- **Purpose:** carries the meeting ends of two key shafts on a flute. They share one axis but must turn independently.
- **Datum:** crown of the outer face of the rib it stands on, which is 0.6 mm thick with a 2.1 mm locating hole. The rib is curved, with an outside radius of 10.5 mm about a line parallel to the shafts.
- **Shafts:** 2.46 mm steel, axis 8.0 mm above the datum. Each ends in a 60° cone, 1.35 mm long, with a 0.9 mm tip.
- **Keys:** a 3.8 mm tube turns with one shaft and a 5.8 mm hub on the other, both with a 2.5 mm bore. Their ends stand 4.06 mm apart and need a flat face to run against, with 0.03 mm of play a side.
- **Spring:** a 0.6 mm wire, parallel to the shafts and 3.8 mm above the datum, is anchored here.
- **Load:** 20 N at the axis, in any direction.
- **Quantity:** 1,000 a year.

Two shafts have to end inside about 4 mm, so each gets a conical seat instead of a bore. The post is turned from nickel silver and soldered to its rib by a 4.2 mm flange, with a 2 mm spigot in the locating hole. The flange is flat and the rib curved, so they touch along the middle, and the solder has to fill a gap that grows to 10.5 − √(10.5² − 2.1²) = 0.21 mm at the sides.

A 5.2 mm ball carries the seats. It is faced 2.0 mm each side of its middle, which gives flats 3.3 mm across for the keys to run against, with the 0.03 mm of play. From each flat, a 60° seat opens at 2.46 mm and runs 1.44 mm deep to a 0.8 mm pilot hole. That leaves 1.1 mm between the seats. The pilot goes right through, so both are cut in line.

The stem is 3 mm thick. At its foot, 20 N acts 6.5 mm away and gives 20 × 6.5 / 2.65 = 49 MPa. The spring's 0.6 mm hole crosses it 3.8 mm up.

The model, in CadQuery:

```python
"""Centre post."""

from math import sqrt

import cadquery as cq

TUBE_D = 19.8
TUBE_R = TUBE_D / 2
POST_R = 18.5
BALL_D, STEM_D, FLANGE_D, SPIGOT_D = 5.2, 3, 4.2, 2
FACE = 2
FACE_D = 4
RIB_T = 0.6
RIB_TOP = TUBE_R + RIB_T
ROD_D = 2.46
CONE, CONE_PILOT = 60, 0.8  # the main shafts end in cones, which seat in the centre post
NEEDLE_D = 0.6
NEEDLE_R = 14.3

POST_H, NEEDLE_H = (radius - RIB_TOP for radius in (POST_R, NEEDLE_R))

# A ball on a collared stem, with a flange and a spigot for the rib.
side, neck, stem = BALL_D / 2 * sqrt(0.5), 1.3, STEM_D / 2
post = (
    cq.Workplane("XZ")
    .moveTo(0, POST_H + BALL_D / 2)
    .threePointArc((BALL_D / 2, POST_H), (side, POST_H - side))
    .lineTo(neck, POST_H - 2 * side + neck)
    .lineTo(stem + 0.25, 5.2)
    .lineTo(stem + 0.25, 4.8)
    .lineTo(stem, 4.5)
    .lineTo(stem, 1.5)
    .lineTo(FLANGE_D / 2, 0.5)
    .lineTo(FLANGE_D / 2, 0)
    .lineTo(SPIGOT_D / 2, 0)
    .lineTo(SPIGOT_D / 2, -RIB_T)
    .lineTo(0, -RIB_T)
    .close()
    .revolve(360, (0, 0, 0), (0, 1, 0))
)

# the sides on which the ball is faced, each with a seat for a cone
for plane in ("YZ", "ZY"):
    face = cq.Workplane(plane, origin=(0, 0, POST_H)).workplane(offset=FACE)
    post = (
        post.cut(face.circle(FACE_D / 2).extrude(BALL_D))
        .copyWorkplane(face)
        .cskHole(CONE_PILOT, ROD_D, CONE)
    )

needle_hole = (
    cq.Workplane("YZ", origin=(0, 0, NEEDLE_H))
    .circle(NEEDLE_D / 2)
    .extrude(BALL_D, both=True)
)

result = post.cut(needle_hole)
```
